Inside an ellipsometer's source arm a calcite polarizing prism, 8 × 8 × 20 mm, must sit on the beam with its sides at 45°, and be turned by hand past 0° and 90° during calibration, then locked. The holder for it seats in a Ø15 bore, 13.2 mm deep, in a flat floor that two M2.5 screws enter 10.5 mm to either side of the beam. In front of the floor 8 mm is free before a sliding arm, but only 6 mm before its two ribs, which lie 8.5 to 12.5 mm to either side of the beam. The arm parks below the beam and hides everything from 3 to 17 mm under it, so screws and adjusting tool must be reached past it. Calcite cracks if the metal round it pulls or squeezes it as the room changes between 20 and 25 °C; 30 holders are needed a year.

The prism must not feel the metal, so it sits in a 9 mm square hole that leaves 0.5 mm all round for soft silicone. The square's corners lie 12.7 mm apart, and the Ø14.97 barrel keeps 1.1 mm of wall outside them. The hole goes right through, so it can be broached after turning.

The barrel enters the bore by 13 mm. A Ø28 flange, 2.5 mm thick, rests on the floor, and a short Ø15 end in front covers the rest of the prism. It stops 7 mm before the floor, 1 mm clear of the sliding arm, and stands between the arm's ribs with 1 mm to spare on either side.

Two curved slots, 2.9 mm wide, let the drum turn 50° either way from 45°, which passes both 0° and 90°. Two Ø2 holes for a pin spanner, 6 mm apart, lie above the beam, where the parked arm leaves them open. It is made of 6061-T6, black anodised against stray light.

The model, in CadQuery:

```python
"""Polarizer drum. A pin spanner beside the beam turns it, past 0 and 90 degrees for the calibration that finds the plane of incidence.

z = 0 lies on the floor, and z runs along the beam into the bore; x points up.
"""

import math

import cadquery as cq

CLEARANCE = {2: 2.4, 2.5: 2.9, 3: 3.4, 4: 4.5, 5: 5.5, 6: 6.6, 8: 9}
PILOT = 0.03
EDGE = 0.4
SIDES = (-1, 1)
DRUM_D = 15
DRUM_FLANGE = 28
DRUM_T = 2.5
DRUM_IN = 13
DRUM_SCREW_R = 10.5
DRUM_TRIM = 50
DRUM_CLAMPS, DRUM_SPANNER, DRUM_SPANNER_PITCH = (90, 270), 2, 6  # screws and spanner holes lie beside the parked slide
POLARIZER, POLARIZER_L, AZIMUTH = 8, 20, 45
BED_T = 0.5
DRUM_HOLES = [(DRUM_SCREW_R, side * DRUM_SPANNER_PITCH / 2) for side in SIDES]


def outline(*points):
    """Half section of a turned piece through the points (diameter, z)."""
    return cq.Workplane("XZ").polyline([(d / 2, z) for d, z in points]).close()


def steps(start, *stages, bore=0):
    """Half section of a stepped round that begins at z = start; a stage is (diameter, z of its end)."""
    points = [(bore, start)]
    for d, end in stages:
        points += [(d, points[-1][1]), (d, end)]
    return outline(*points, (bore, points[-1][1]))


def polar(radius, angle):
    return radius * math.cos(math.radians(angle)), radius * math.sin(math.radians(angle))


def trim_slots(radius, middles, trim, m):
    """Slots for screws of size m, in which an azimuth is turned so many degrees either way."""
    inner, outer = radius - CLEARANCE[m] / 2, radius + CLEARANCE[m] / 2
    slots = cq.Workplane("XY")
    for middle in middles:
        start, end = middle - trim, middle + trim
        slots = (
            slots.moveTo(*polar(inner, start))
            .threePointArc(polar(inner, middle), polar(inner, end))
            .tangentArcPoint(polar(outer, end), relative=False)
            .threePointArc(polar(outer, middle), polar(outer, start))
            .tangentArcPoint(polar(inner, start), relative=False)
            .close()
        )
    return slots


def drum_slots():
    return trim_slots(DRUM_SCREW_R, DRUM_CLAMPS, DRUM_TRIM, 2.5)


drum = (
    steps(DRUM_IN - POLARIZER_L, (DRUM_D, -DRUM_T), (DRUM_FLANGE, 0), (DRUM_D - PILOT, DRUM_IN))
    .revolve(360, (0, 0, 0), (0, 1, 0))
    .faces(">Z")
    .edges()
    .chamfer(EDGE)
)
bed = (
    cq.Workplane("XY")
    .box(POLARIZER + 2 * BED_T, POLARIZER + 2 * BED_T, 2 * POLARIZER_L)
    .rotate((0, 0, 0), (0, 0, 1), AZIMUTH)
)
spanner_holes = cq.Workplane("XY").pushPoints(DRUM_HOLES).circle(DRUM_SPANNER / 2).extrude(DRUM_T, both=True)

result = drum.cut(bed).cut(drum_slots().extrude(DRUM_T, both=True)).cut(spanner_holes)
```
